- Raises a camera above the tray of a camera head and holds a lens-motor rod. Origin: front end, lens centreline, top of the tray's mat.
- Tray: two 1/4-20 screws from below at 12 and 68 behind the front end, standing 4.5 mm out of the mat.
- Camera: underside at height 47, so that the motor meets the lens gear. Two 1/4-20 cap screws, heads Ø9.5, enter it from below at 28 and 52 behind the front end.
- Rod: Ø15, parallel to the lens, 30 to the side and 14 high, released by hand with M5 wing screws.
- Loads: 40 N of camera, up to 4 N m nose-heavy; the motor twists the rod with up to 3.1 N m.
- The tray's leg stands 56 away on the side opposite the rod.
- One per head, 2,000 a year.

Every shape here runs along the lens, so the riser is an 80 mm length of extruded 6063-T6, drilled, tapped and anodised.

The hollow section has webs of 3 to 5 mm, and 2 mm of wall over the rod. The floor is 7 mm thick and takes the tray's threads. These screws are 56 mm apart, so 4 N m pulls one with about 70 N. The 5 mm roof carries the camera screws; 11 mm holes in the floor below let their heads and a driver through.

The rod lies in a closed channel with a vee on one side, and two wing screws wedge it in. The flanks stand at 25°, so each newton of screw force gives 2.4 N on them, besides the 1 N under the screw's tip. With a friction of 0.15, 3.1 N m needs about 410 N from each screw, or 0.4 N m by hand. The screws have 6 mm of thread.

CAD program (CadQuery, mm):

```python
"""Riser. The front end is at y = -12, the lens centreline at x = -6 and the top of the mat at z = -48; the lens looks along -y."""

import math
import cadquery as cq

QUARTER = 6.35
CAMERA_SLOT_W = 6.6
LENS_X = -6
ROD_X = -36
ROD_Z = -34
RISER_Y0, RISER_L, RISER_Z0, RISER_HALF, RISER_DECK_HALF, RISER_STEP_Z, RISER_TOP = -12, 80, -48, 22, 17, -11, -1
RISER_WEB, RISER_FLOOR, RISER_ROOF, LUG_HALF = 3, 7, 5, 11
TRAY_SCREW_Y, DECK_SCREW_Y, THUMB_Y, ACCESS_D = (0, 56), (16, 40), (0, 26), 11
ROD_D = 15


def tan(degrees):
    return math.tan(math.radians(degrees))


def rim(plane, points):
    """The closed wire of an outline, each corner given as (x, y, radius)."""
    spots = [cq.Vector(x, y) for x, y, _ in points]
    for k, (_, _, r) in enumerate(points):
        spot = spots[k]
        a = (spot - spots[k - 1]).normalized()
        b = (spots[(k + 1) % len(spots)] - spot).normalized()
        turn = a.getAngle(b)
        reach = r * math.tan(turn / 2)
        start, end = spot - a * reach, spot + b * reach
        middle = spot + (b - a).normalized() * (r * (1 / math.cos(turn / 2) - 1))
        plane = plane.lineTo(start.x, start.y) if k else plane.moveTo(start.x, start.y)
        plane = plane.threePointArc((middle.x, middle.y), (end.x, end.y))
    return plane.close()


def prism(points):
    """The outline drawn along the whole length of the riser."""
    return rim(cq.Workplane("XZ", origin=(0, RISER_Y0, 0)), points).extrude(-RISER_L)


def pegs(d, z0, z1, spots, plane="XY"):
    """Round holes, d across, from z0 to z1 along the plane's normal."""
    return cq.Workplane(plane).workplane(offset=z0).pushPoints(spots).circle(d / 2).extrude(z1 - z0)


RISER_SECTION = [(LENS_X + RISER_HALF, RISER_Z0, 1), (LENS_X + RISER_HALF, RISER_STEP_Z, 1), (LENS_X + RISER_DECK_HALF + 2, RISER_STEP_Z, 0.5), (LENS_X + RISER_DECK_HALF, RISER_TOP, 0.5),
                 (LENS_X - RISER_DECK_HALF, RISER_TOP, 0.5), (LENS_X - RISER_DECK_HALF - 2, RISER_STEP_Z, 0.5), (LENS_X - RISER_HALF, RISER_STEP_Z, 1), (LENS_X - RISER_HALF, ROD_Z + LUG_HALF - 1, 3),
                 (ROD_X - LUG_HALF - 3, ROD_Z + LUG_HALF - 1, 6), (ROD_X - LUG_HALF - 3, RISER_Z0, 1)]
RISER_VOID = [(LENS_X - RISER_HALF + RISER_WEB + 1, RISER_Z0 + RISER_FLOOR, 2), (LENS_X + RISER_HALF - RISER_WEB, RISER_Z0 + RISER_FLOOR, 2), (LENS_X + RISER_HALF - RISER_WEB, RISER_STEP_Z - RISER_WEB, 2),
              (LENS_X + RISER_DECK_HALF - RISER_WEB, RISER_STEP_Z - 1, 2), (LENS_X + RISER_DECK_HALF - RISER_WEB - 1, RISER_TOP - RISER_ROOF, 2), (LENS_X - RISER_DECK_HALF + RISER_WEB + 1, RISER_TOP - RISER_ROOF, 2),
              (LENS_X - RISER_DECK_HALF + RISER_WEB, RISER_STEP_Z - 1, 2), (LENS_X - RISER_HALF + RISER_WEB + 1, RISER_STEP_Z - RISER_WEB, 2)]
ROD_ROOM, ROD_VEE, LUG_X = ROD_D / 2 + 0.4, 25, ROD_X - LUG_HALF - 3  # the wing screws wedge the rod into a vee of twice this angle
VEE_TIP = ROD_D / 2 / math.sin(math.radians(ROD_VEE))
VEE_HALF = [(-ROD_ROOM, ROD_ROOM, ROD_ROOM), (VEE_TIP - ROD_ROOM / tan(ROD_VEE), ROD_ROOM, 3), (ROD_ROOM, (VEE_TIP - ROD_ROOM) * tan(ROD_VEE), 3)]
ROD_SEAT = [(ROD_X + x, ROD_Z + s * z, r) for s in (-1, 1) for x, z, r in VEE_HALF[::-s]]

decks = [(LENS_X, y) for y in DECK_SCREW_Y]
riser = (
    prism(RISER_SECTION)
    .cut(prism(RISER_VOID))
    .cut(prism(ROD_SEAT))
    .cut(pegs(QUARTER, RISER_Z0, RISER_Z0 + RISER_FLOOR, [(LENS_X, y) for y in TRAY_SCREW_Y]))
    .cut(pegs(ACCESS_D, RISER_Z0, RISER_Z0 + RISER_FLOOR, decks))
    .cut(pegs(CAMERA_SLOT_W, RISER_TOP, RISER_TOP - RISER_ROOF, decks))
    .cut(pegs(5, LUG_X, ROD_X, [(y, ROD_Z) for y in THUMB_Y], plane="YZ"))
)

result = riser
```
